- Job: carries the stator and both bearings of a quadcopter's outrunner motor, and fixes the motor to its arm.
- Datum: middle of the flat seat on the arm, z up.
- Arm: four M3 screws from below on a cross, 16 mm apart on one diagonal and 19 mm on the other. They reach 3.4 mm above the seat.
- Bearings: two, 4 x 9 x 4 mm, at z 0 to 4 and 12.5 to 16.5. Only their outer rings may be pressed.
- Stator: 11 mm bore, bonded, standing at z 6 to 18. Its lowest wires are at z 3.9, between radii 7.4 and 9.4 mm.
- Rotor: a ring 28 mm across turns above z 5.5.
- Motor and light leads come in from the side, close to the seat.
- Loads: 6.7 N of lift, pulling the lower bearing upward, and 0.15 N m.
- 80,000 a year.

Both bearings and the stator must share one axis, so the piece is turned from 6061-T6 bar, which also carries heat away from the stator. The notches and threads are milled afterward.

- The foot is 25.6 mm across and 3.5 mm thick. That gives the M3 screws all of their 3.4 mm of thread and stays 0.4 mm under the lowest wires.
- Four round notches, 9 mm across, leave four arms, one for each screw. The leads pass through the notches.
- The tube is 10.94 mm outside, which leaves 0.06 mm on diameter for the bond. A step 12.4 mm across sets the stator at z 6.
- The bearing seats are 8.993 mm, a light press on the outer rings. The bore between them is 7.8 mm, so a 0.6 mm shoulder above the lower bearing takes the lift.

The model, in CadQuery:

```python
"""Motor base."""

import math

import cadquery as cq

HUB_FOOT = 16.5
BEARING = (4, 9, 4)  # 684
CHAMFER = 0.3
BASE_D, BASE_THICK, BASE_NOTCH, TUBE_D, STATOR_STEP, TUBE_BORE = 25.6, 3.5, 9, 11, 12.4, 7.8
MOTOR_SCREWS = [(r * math.cos(math.radians(a)), r * math.sin(math.radians(a))) for r, a in ((8, 45), (9.5, 135), (8, 225), (9.5, 315))]  # M3 on the standard 16 x 19 cross
STATOR_Z = 6
BEARING_PRESS = 0.007
BOND = 0.06

BASE_OUTSIDE = [(TUBE_D / 2 - CHAMFER, HUB_FOOT), ((TUBE_D - BOND) / 2, HUB_FOOT - CHAMFER), ((TUBE_D - BOND) / 2, STATOR_Z), (STATOR_STEP / 2, STATOR_Z), (STATOR_STEP / 2, BASE_THICK), (BASE_D / 2, BASE_THICK), (BASE_D / 2, 0)]
BEARING_SEAT = [(BEARING[1] / 2 + CHAMFER, 0), ((BEARING[1] - BEARING_PRESS) / 2, CHAMFER), ((BEARING[1] - BEARING_PRESS) / 2, BEARING[2]), (TUBE_BORE / 2, BEARING[2])]  # radius and depth

base = (
    cq.Workplane("XZ")
    .polyline(BASE_OUTSIDE + BEARING_SEAT + [(r, HUB_FOOT - depth) for r, depth in BEARING_SEAT[::-1]])
    .close()
    .revolve(360, (0, 0), (0, 1))
    .copyWorkplane(cq.Workplane("XY"))
    .polarArray(BASE_D / 2, 0, 360, 4)
    .circle(BASE_NOTCH / 2)
    .cutBlind(BASE_THICK)
    .copyWorkplane(cq.Workplane("XY"))
    .pushPoints(MOTOR_SCREWS)
    .circle(1.5)
    .cutBlind(BASE_THICK)
)

result = base
```
